Needed: 6,000 a year of the fixed axle on which a gripper jaw swings, fitted from the front at the bench and staying put for life. From the front face of a 16 mm thick plastic body, it passes a 5.1 mm seat 0.4 deep, a 3 mm hole in the front cheek, a slot from 3.7 to 12.3 mm that holds the jaw's 3 mm bronze bush, 8.3 mm long, and a 2.5 mm hole in the rear cheek with a 3.8 mm seat 0.5 deep. Nothing may stand out at the back, and fitting must not squeeze the cheeks onto the bush. The jaw loads it with up to 165 N, at 5 to 90 °C.

The pin must be locked at both ends without clamping the jaw, so I make it a shouldered rivet. It is turned from stainless 304, which is soft enough to roll over and doesn't rust.

The shank is 2.96 mm and runs free in the bush. Under the 5 mm head, a knurl 2.8 mm long and 3.03 mm across bites into the front cheek. The tail is 2.52 mm, tight in the rear hole.

The step between shank and tail is 11.85 mm from the head, right at the rear cheek's inner face. Rolling the tail then pulls the cheek against the step and not against the bush.

The tail's end is hollow, 1.7 mm across, so little force forms its 3.3 mm rim. That rim lies 0.1 mm below the back face. Shear is low: even 100 N on the tail's 5.0 mm² is 20 MPa.

CAD program (FreeCAD, mm):

```python
"""Pivot pin. The underside of the head is at z = 0, and the shank points to -z. Until it is rolled, the rim is more of the hollow tail."""

import FreeCAD as App
import Part
from FreeCAD import Vector

THICK = 16
PIN_HOLE_D, PIN_PLAY = 3, 0.04  # reamed H7 in the front cheek and in the bush
PIN_D = PIN_HOLE_D - PIN_PLAY
PIN_KNURL_L, KNURL_OVER = 2.8, 0.03  # under the head: it bites into the front cheek
PIN_HEAD_D = 5
PIN_HEAD_H = 0.6
PIN_HEAD_SINK = 0.4
PIN_HEAD_CHAMFER = 0.1
PIN_PIP_D, PIN_PIP_H = 1.2, 0.05  # centre mark on the head
TAIL_HOLE_D, TAIL_OVER = 2.5, 0.02  # reamed H7 in the rear cheek
TAIL_D = TAIL_HOLE_D + TAIL_OVER
TAIL_BORE, TAIL_BORE_DEPTH = 1.7, 0.6  # the tail is hollow to this depth under its rim
RIM_D, RIM_H, RIM_R = 3.3, 0.4, 0.2  # rolled over after fitting
RIM_SINK = 0.5
PIN_SHOULDER = 11.85  # from the head to the rear cheek: it keeps the cheeks off the bush
PIN_GRIP = THICK - PIN_HEAD_SINK - RIM_SINK
DOWN = Vector(0, 0, -1)
rolled = True

rim_h = RIM_H if rolled else RIM_H * (RIM_D**2 - TAIL_BORE**2) / (TAIL_D**2 - TAIL_BORE**2)

shank = Part.makeCylinder(PIN_D / 2, PIN_SHOULDER, Vector(0, 0, 0), DOWN)
tail = Part.makeCylinder(TAIL_D / 2, PIN_GRIP, Vector(0, 0, 0), DOWN)
rim = Part.makeCylinder((RIM_D if rolled else TAIL_D) / 2, rim_h, Vector(0, 0, -PIN_GRIP), DOWN)
rim = rim.makeFillet(RIM_R, [min(rim.Edges, key=lambda e: e.CenterOfMass.z)])
knurl = Part.makeCylinder((PIN_HOLE_D + KNURL_OVER) / 2, PIN_KNURL_L, Vector(0, 0, 0), DOWN)
head = Part.makeCylinder(PIN_HEAD_D / 2, PIN_HEAD_H)
head = head.makeChamfer(PIN_HEAD_CHAMFER, [max(head.Edges, key=lambda e: e.CenterOfMass.z)])
pip = Part.makeCylinder(PIN_PIP_D / 2, PIN_HEAD_H + PIN_PIP_H)
bore = Part.makeCylinder(
    TAIL_BORE / 2, TAIL_BORE_DEPTH + rim_h, Vector(0, 0, TAIL_BORE_DEPTH - PIN_GRIP), DOWN
)

pin = shank.multiFuse([tail, rim, knurl, head, pip]).removeSplitter()
result = pin.cut(bore).removeSplitter()
Part.show(result)
```
